The robot's eyes are one red, glowing visor, lit from inside the head by a single 5 mm white LED. It should spread that light, so that the lamp doesn't show as a bare point.

It fits an opening in the face. From the seam plane, the centre line and the ear axis, the corners are (0, 3.9), (±17, 9.6), (±15.9, 0), (±11.7, -6.6) and (0, -10.3) at the seam plane; its sides close in by 0.7° toward the front, which makes 0.34 a side at 28 forward. On the centre line the face stands 25.8 forward at 10 below the axis, 27.8 at 2 below and 28.6 at 5 above; its wall is 1.6. The brow's crest stands 31.5 forward at 8 above the axis, and the chin 29 at 14 below. Four 2 mm pegs point rearward from the face: at (±8, 9.4), ending 15.6 forward, and at (±10.4, -9.8), ending 11.4 forward.

The LED's tip is 9.7 forward, 6.4 below the axis; stay ahead of 11. Children drop the 370 g toy on its face and poke at the visor. We need 200,000 a year.

The visor has to pass red light and survive a fall on the face, which points to clear red polycarbonate; acrylic is as clear but cracks sooner. It is injection-moulded, since it follows a curved face and needs a patterned back.

A plug fills the opening with 0.15 of room a side. Most of its face lies 0.4 behind the head's; a raised chevron comes up flush. A flat floor lands on the brow's crest and the chin, and stays over 2 off the visor. Behind the wall a flange 1.25 thick laps the opening by 1.5 above and below, and by 0.5 at the lower tip, so the visor can't be pulled out forward. The face falls away at its sides, so the flange's foot (LENS_FOOT) lies as far back as 11.2 forward, which laps the outer corners by 0.3 and still stays ahead of 11. If the flange ended at 13.2, it would miss the opening's edge from about 4 above the ear axis up to the outer corners, by up to 0.9, and the gap would show light. A poking finger bears on the staked pegs.

Studs 2.3 across at their ends and 0.7 high, 3.3 apart, cover the inner face. Their edges catch the light as a field of dots, but their ends are flat: if these and the face between them were clear, the lamp would still show through as a bare point. So the mould's core is spark-eroded matt there, studs' ends included, to about Ra 3 µm; the outside stays polished, and the sides of the pegs' eyes, which taper by only 0.7°, stay smooth. The studs' sides taper by 2° toward their ends, or they would scuff and stick in the matt steel.

Four eyes slip over the pegs through 2.4 holes. They stop at 18.6 and 14.4 forward, which leaves about 3 of each peg standing proud to be melted into a head.

CAD program (CadQuery, mm):

```python
"""Visor.

u = X runs across from the centre line, v = Y upward with the ear axis at 197, and h = Z forward from the seam plane, here called the parting.
"""

import math
import cadquery as cq
from cadquery import Vector

WALL = 1.6
DRAFT = 1.0
RIB_DRAFT = 0.7  # on ribs and bosses, and in bores
SIDE_DRAFT = 2.0  # of a sculpted side at the parting
SINK = 0.5  # a sculpted body is lofted from this far under the parting, and cut off halfway up to it
FIT = 0.15  # a side, between moulded pieces that lie still
RUN = 0.3  # between moulded pieces that move


def sides(u, v):
    return (u, v), (-u, v)


TORSO_TOP = 181.6
HEAD_FOOT = TORSO_TOP + RUN
# level ribs about u = 0, in rows (v, half width, h, fullness)
FACE = ((HEAD_FOOT, 21.2, 24, .5), (187, 22, 25.8, .5), (195, 22.3, 27.8, .49), (202, 22.3, 28.6, .48), (208, 22, 27.4, .5), (213, 20, 23.6, .5))
HELMET = ((197, 23, 29.4, .56), (205, 23.6, 29.6, .57), (211, 23.8, 28, .58), (216, 22.5, 25.4, .6), (220, 19.5, 21.8, .6), (224, 14.3, 15.8, .6), (226.8, 8.2, 9.2, .58),
          (228, 2.4, 2.8, .56))
SKULL = FACE[:5] + HELMET[3:]
CREASE = .14
VISOR = ((0, 200.9), (17, 206.6), (15.9, 197), (11.7, 190.4), (0, 186.7), (-11.7, 190.4), (-15.9, 197), (-17, 206.6))
VISOR_CHEVRON = ((0, 200.2), (10, 203.6), (10.3, 203), (0, 196.8), (-10.3, 203), (-10, 203.6))
PEG_HOLE = 2.3
PEG_EYE_D = 4.4
TALL = 36  # ahead of the whole face
LENS_FLANGE, LENS_LAP, LENS_FOOT = 1.25, 1.5, 11.2  # the foot lies so far back that the flange laps the opening's outer corners
VISOR_PEGS = {18.6: sides(8, 206.4), 14.4: sides(10.4, 187.2)}  # by the height of their eyes' faces
DOT_D, DOT_PITCH = 2.3, 3.3
DOT_DRAFT = 2.0  # on the studs, since the core is spark-eroded matt there
UP = Vector(0, 0, 1)


def slope(degrees):
    return math.tan(math.radians(degrees))


def flowing(ribs):
    """The form's length, and its rib at any place along it, on curves that never overshoot the given ribs."""
    def points(r):
        v, half, h = r[:3]
        return Vector(-half, v, -SINK), Vector(half, v, -SINK), Vector(0, v, h)

    steps = [max((p - q).Length for p, q in zip(points(a), points(b))) for a, b in zip(ribs, ribs[1:])]
    rates = [[(y - x) / step for x, y in zip(a, b)] for a, b, step in zip(ribs, ribs[1:], steps)]
    leans = [rates[0], *([2 * p * q / (p + q) if p * q > 0 else 0 for p, q in zip(a, b)] for a, b in zip(rates, rates[1:])), rates[-1]]
    starts = [0]
    for step in steps:
        starts.append(starts[-1] + step)

    def at(s):
        k = sum(s > start for start in starts[1:-1])
        t = min(max((s - starts[k]) / steps[k], 0), 1)
        past = s - starts[k] - t * steps[k]
        r = [(1 + 2 * t) * (1 - t) ** 2 * a + t * t * (3 - 2 * t) * b + t * (1 - t) * steps[k] * ((1 - t) * p - t * q) + past * (q if t else p)
             for a, b, p, q in zip(ribs[k], ribs[k + 1], leans[k], leans[k + 1])]
        return *points(r), r[3]

    return starts[-1], at


def arch(a, b, crown, full):
    foot, edges = (a + b) * 0.5, []
    rise = crown - foot
    for end in (a, b):
        lean = (foot - end).normalized() * min(rise.Length * full * slope(SIDE_DRAFT), (foot - end).Length / 5)
        edges.append(cq.Edge.makeBezier([end, end + rise * full + lean, crown + (end - foot) * full - rise * (CREASE + slope(SIDE_DRAFT) / 2), crown]))
    return cq.Wire.assembleEdges([*edges, cq.Edge.makeLine(a, b)])


def body(ribs, grow=0.0):
    """The solid of a form, grown all round by so much; shrunk by the wall, it is the room inside."""
    length, at = flowing(ribs)

    def guide(i, s):
        rib, way = at(s), at(s + 0.3)[i] - at(s - 0.3)[i]
        out = UP if i == 2 else rib[i] - rib[1 - i]
        return rib[i], way * (1 / 0.6), (out - way * (out.dot(way) / way.dot(way))).normalized()

    def overrun(i, s, sign):
        (a, b, *_), (point, way, out) = at(s), guide(i, s)
        face = (b - a).cross(UP).normalized()
        face = face * math.copysign(1, sign * face.dot(guide(2, s)[1]))
        return (grow * (1 - out.dot(face)) - point.z * slope(SIDE_DRAFT) * (i == 2)) / max(abs(way.dot(face)), 0.3)

    spans = [(-overrun(i, 0, -1), length + overrun(i, length, 1)) for i in range(3)]
    count, arches = min(max(round(length / 2.5), 10), 30), []
    for k in range(count + 1):
        stations = [first + (last - first) * k / count for first, last in spans]
        corners = [point + out * grow for point, _, out in (guide(i, s) for i, s in enumerate(stations))]
        arches.append(arch(*corners, at(stations[2])[3]))
    above = cq.Solid.makeBox(100, 150, 80, Vector(-50, 130, -SINK / 2))
    return cq.Solid.makeLoft(arches).intersect(above).Solids()[0]


def prism(outline, h0, h1, inset=0.0, draft=DRAFT):
    """A clockwise outline drawn up from h0 to h1. It has its size at the parting and narrows upward; a negative draft widens it."""
    corners = [Vector(*p) for p in outline]
    inward = [(q - p).cross(UP).normalized() for p, q in zip(corners, corners[1:] + corners[:1])]
    mitres = [(a + b) * (1 / (1 + a.dot(b))) for a, b in zip(inward[-1:] + inward, inward)]

    def at(h):
        return cq.Wire.makePolygon([p + m * (inset + h * slope(draft)) + UP * h for p, m in zip(corners, mitres)], close=True)

    return cq.Solid.makeLoft([at(h0), at(h1)], True)


def post(at, d, h0, h1, draft=RIB_DRAFT):
    """A round pin, boss or hole, d across at h0; a positive draft widens it toward h1."""
    return cq.Solid.makeCone(d / 2, d / 2 + (h1 - h0) * slope(draft), h1 - h0, Vector(*at, h0))


def dots(outline, inner, margin):
    """The diffuser's studs on a lens' inner face."""
    rim = cq.Wire.makePolygon([Vector(*p) for p in outline], close=True)
    within, top = cq.Face.makeFromWires(rim), max(p[1] for p in outline)
    studs = []
    for i in range(-5, 6):
        for j in range(10):
            u, v = i * DOT_PITCH, top - j * DOT_PITCH + abs(i) * 0.5
            spot = cq.Vertex.makeVertex(u, v, 0)
            if within.distance(spot) < 1e-6 and rim.distance(spot) > margin:
                line = cq.Edge.makeLine(Vector(u, v, 0), Vector(u, v, TALL))
                face = max(end.Z for end in line.intersect(inner).Vertices())
                studs.append(post((u, v), DOT_D, face - 0.7, face + 5, DOT_DRAFT))
    return studs


def together(solids):
    return cq.Compound.makeCompound(solids)


eyes = [(at, face) for face, places in VISOR_PEGS.items() for at in places]

# a plug that fills its window, on a flange that lies behind the wall
ahead = cq.Workplane(
    cq.Plane(origin=(0, min(p[1] for p in VISOR) - 0.5, LENS_FOOT), xDir=(1, 0, 0), normal=(0, 1, -slope(DRAFT)))
).rect(100, 100).extrude(50)
flange = (
    cq.Workplane(obj=prism(VISOR, LENS_FOOT, TALL, inset=-LENS_LAP, draft=RIB_DRAFT))
    .intersect(ahead)
    .union(together([post(at, PEG_EYE_D + 0.7, LENS_FOOT, TALL, -RIB_DRAFT) for at, _ in eyes]))
    .intersect(body(SKULL, -WALL - 0.1))
)
chevron = cq.Workplane(obj=body(FACE)).intersect(prism(VISOR_CHEVRON, 20, 31, inset=-0.4, draft=RIB_DRAFT))
outside = (
    cq.Workplane(obj=body(FACE, -0.4))
    .union(chevron)
    .intersect(prism(VISOR, LENS_FOOT, TALL, inset=FIT, draft=RIB_DRAFT))
    .union(flange)
)

# the room behind the lens, with its studs and peg eyes left standing
inner = body(SKULL, -WALL - 0.1 - LENS_FLANGE)
hollow = cq.Solid.makeBox(32, VISOR[4][1] + 1 - 182, min(VISOR_PEGS) - (LENS_FOOT - 1), Vector(-16, 182, LENS_FOOT - 1))
holes = cq.Workplane(obj=body(SKULL, -WALL)).intersect(
    together([post(at, PEG_HOLE + 0.1, face - 1, 28, -RIB_DRAFT) for at, face in eyes])
)
inside = (
    cq.Workplane(obj=inner)
    .union(hollow)
    .cut(together(dots(VISOR, inner, 1.4)))
    .cut(together([post(at, PEG_EYE_D, face, TALL) for at, face in eyes]))
    .union(holes)
)

result = outside.cut(inside)
```
